A robot's pedestal cabinet needs a floor and a roof for its welded frame, 400 pieces a year for 200 cabinets. Measured from the cabinet's middle, six 60 mm square legs stand between the two at x = -480, -190 and 480, y = ±140, and M16 levelling spindles rise through the floor into them. The wall panels' inner faces enclose 1,180 × 390 mm with 60 mm corner radii. A worktop on the roof has M10 threads at x = -360, -270, 60 and 360, y = ±125, reached from below. M12 floor anchors at x = -410, -120 and 410, y = ±140 are drilled and set from inside. The arm stands over x = -335 and can tip the worktop with 650 N m. The cabinet's floor need not be closed.

Floor and roof need different holes, but none of them clash, so one plate with all the holes serves both places. It is laser cut from 6 mm S235, which welds well to legs and panels. The 17.5 mm holes pass the spindles, the 11 mm holes the worktop's screws, and 45 mm holes let a drill and a socket reach the anchors.

Three windows, 180 mm wide with 30 mm corners, take out about 6 kg a plate. They leave a 105 mm strip along each long edge, and legs and screws all sit in these strips. The tipping moment pulls on one row of worktop screws with 650 / 0.25 = 2.6 kN, most of it between the legs at x = -480 and -190.

CAD program (CadQuery, mm):

```python
"""Deck plate. The top and the bottom of the welded frame"""

import math
import cadquery as cq

CLEARANCE = {2.5: 2.9, 3: 3.4, 4: 4.5, 5: 5.5, 6: 6.6, 8: 9, 10: 11, 12: 13.5, 16: 17.5}
CABINET = (1190, 400, 700)
CABINET_CORNER = 65
OVERHANG = 3
PANEL = 2
DECK_PLATE = 6
LEGS = [(x, y) for x in (-480, -190, 480) for y in (-140, 140)]  # a levelling foot stands under each
WORKTOP_SCREWS = [(x, y) for x in (-360, -270, 60, 360) for y in (-125, 125)]
DECK_WINDOWS = [(-335, 200), (10, 290), (300, 250)]  # x, length
ANCHOR_EAR = 70
ANCHOR_ACCESS = 45
SKIN_X, SKIN_Y, SKIN_CORNER = CABINET[0] / 2 - OVERHANG, CABINET[1] / 2 - OVERHANG, CABINET_CORNER - OVERHANG

deck = (
    cq.Workplane("XY")
    .rect(2 * (SKIN_X - PANEL), 2 * (SKIN_Y - PANEL))
    .extrude(DECK_PLATE)
    .edges("|Z")
    .fillet(SKIN_CORNER - PANEL)
)

for x, length in DECK_WINDOWS:
    window = cq.Workplane("XY").center(x, 0).rect(length, 180).extrude(DECK_PLATE).edges("|Z").fillet(30)
    deck = deck.cut(window)

anchors = [(x - math.copysign(ANCHOR_EAR, x), y) for x, y in LEGS]
for spots, d in ((LEGS, CLEARANCE[16]), (WORKTOP_SCREWS, CLEARANCE[10]), (anchors, ANCHOR_ACCESS)):
    deck = deck.faces(">Z").workplane(origin=(0, 0, DECK_PLATE)).pushPoints(spots).hole(d)

result = deck
```
